Each flank of our machine cabinet has an opening to be closed, 870 mm wide and 705 mm high, between aluminium profiles whose outer faces are flush. The cover should lie flush with them and come off for service.

From the opening's lower left corner, four holding blocks with M4 threads stand at x = 165 and 705, z = 16 and 689. Their faces can be cut to suit the cover's thickness. Between each block and the rail it stands on, a space 5 mm high and 13 mm deep is free behind the front.

The cover carries only its own weight and a casual push, but a blower runs inside, so it mustn't drum. It shows, so its finish matters, and it will be earthed. We build 80 a year.

A flat sheet of this size would drum and show a wavy edge. I fold all four edges in by 12 mm, which stiffens the rim and fits the 13 mm left behind the front at the blocks. The flanges stop short of each other at the corners, so nothing needs welding there.

The folds don't quieten the middle, though. Even with its rim clamped all round, a 1.2 mm steel sheet of this size has its lowest resonance near 18 Hz, and more follow up through the blower's hum, so with folds alone the cover would still drum. A self-adhesive bitumen damping mat, 600 x 450 x 2 mm, on the middle of its inner face therefore takes the ring out of the sheet. It is stuck on after coating, as the oven would soften it, and leaves over 120 mm free all round for the earth stud and the blocks.

The material is DC01 steel, 1.2 mm, cut by laser, folded and powder-coated. It takes an earth stud by welding and weighs about 6 kg, or 7 kg with the mat, which one person can lift off. At 80 a year a press tool would not pay.

Outside it measures 867 x 702 mm. The 1.5 mm gap all round takes up the tolerance of frame and folds. Four 4.5 mm holes match the blocks' threads.

CAD program (CadQuery, mm):

```python
"""Side panel. The opening's lower left corner, seen from outside, is at x = -435, z = 195."""

import cadquery as cq

DEPTH = 950
PROFILE = 40
FRAME_BOTTOM, FRAME_TOP = 155, 940
LOW, HIGH = FRAME_BOTTOM + PROFILE / 2, FRAME_TOP - PROFILE / 2  # heights of the rails
SIDE_LENGTH = DEPTH - 2 * PROFILE
PANEL_T, PANEL_GAP, PANEL_FLANGE = 1.2, 1.5, 12
BLOCK_SCREW = 16
SIDE_BAY = (LOW + PROFILE / 2, HIGH - PROFILE / 2)
SIDE_SCREW_YS = (-270, 270)
CLEARANCE = {3: 3.4, 4: 4.5, 5: 5.5, 6: 6.6, 8: 9.0}


def within(ends, by):
    return ends[0] + by, ends[1] - by


def pan(opening, bay, screw_xs, gap=PANEL_GAP):
    """A panel for an opening of the frame: its face at y = 0, its flanges turned in, z from the floor."""
    width = opening - 2 * PANEL_GAP
    bottom, top = within(bay, gap)
    height = top - bottom
    bend = 2 * PANEL_T  # outer radius

    top_and_bottom = (
        cq.Workplane("XY", origin=(0, 0, bottom))
        .box(width - 2 * bend, PANEL_FLANGE, height, centered=(True, False, False))
        .edges("|X and <Y").fillet(bend)
        .faces("<X or >X or >Y").shell(-PANEL_T)
    )
    sides = (
        cq.Workplane("XY", origin=(0, 0, bottom + bend))
        .box(width, PANEL_FLANGE, height - 2 * bend, centered=(True, False, False))
        .edges("|Z and <Y").fillet(bend)
        .faces("<Z or >Z or >Y").shell(-PANEL_T)
    )
    return (
        top_and_bottom.union(sides)
        .copyWorkplane(cq.Workplane("XZ"))
        .pushPoints([(x, z) for x in screw_xs for z in within(bay, BLOCK_SCREW)])
        .hole(CLEARANCE[4], PANEL_T)
    )


def make_side_panel():
    """A bitumen damping mat, 600 x 450 x 2, is stuck to the middle of its inner face after coating; it isn't drawn."""
    return pan(SIDE_LENGTH, SIDE_BAY, SIDE_SCREW_YS)


result = make_side_panel()
```
